Five plain M4 nuts in our model plane sit where no spanner can reach once the body is closed. We need a small piece that keeps each nut from turning or dropping while its screw is done up by hand from the other side, at up to 0.2 N m. The nut is 7 mm across flats and 3.2 mm high, and bears directly on a flat plywood plate, so the screw's pull doesn't reach your piece. Four of the nuts sit under plates 14 mm wide, with the screw on the plate's centre line. Measured from the screw's axis along the plate, the body's wall begins at 6.75 mm. At the fifth place a rail stands 7 mm from the axis. Quantity: 30,000 a year.

Only the tightening torque reaches this piece, so it can be thin. I cut it by laser from 2 mm plywood, which glues well to the plywood plate.

The hexagon is 7.1 mm across flats: the nut drops in with 0.1 mm to spare and can't turn. Glue round it keeps it from falling out. The nut stands 1.2 mm proud, which does no harm.

The outline is 14 x 12.5 mm. It matches the plate's width, clears the body's wall by 0.5 mm and the rail by 0.75 mm, and leaves at least 2 mm of wood round the nut. About 128 mm² of glue at a mean radius of 6 mm takes 200 N mm at roughly 0.3 MPa, which is little for a wood joint. One shape serves all five places.

CAD program (FreeCAD, mm):

```python
"""Nut retainer."""

import math

import FreeCAD as App
import Part
from FreeCAD import Vector

GLUE = 0.1  # bond line
PLY = 2
NUT_PLATE, RETAINER = (14, 100), 12.5
NUT_M4 = (4, 7, 3.2)


def hexagon(flats):
    radius = flats / 2 / math.cos(math.pi / 6)
    points = [
        Vector(radius * math.cos(i * math.pi / 3), radius * math.sin(i * math.pi / 3), 0)
        for i in range(6)
    ]
    return Part.Face(Part.makePolygon(points + points[:1]))


def ply(outline, thickness=PLY):
    return outline.extrude(Vector(0, 0, thickness))


plate = ply(Part.makePlane(NUT_PLATE[0], RETAINER, Vector(-NUT_PLATE[0] / 2, -RETAINER / 2, 0)))
corners = [e for e in plate.Edges if e.BoundBox.ZLength > PLY / 2]
plate = plate.makeFillet(2, corners)

result = plate.cut(ply(hexagon(NUT_M4[1] + GLUE)))
Part.show(result)
```
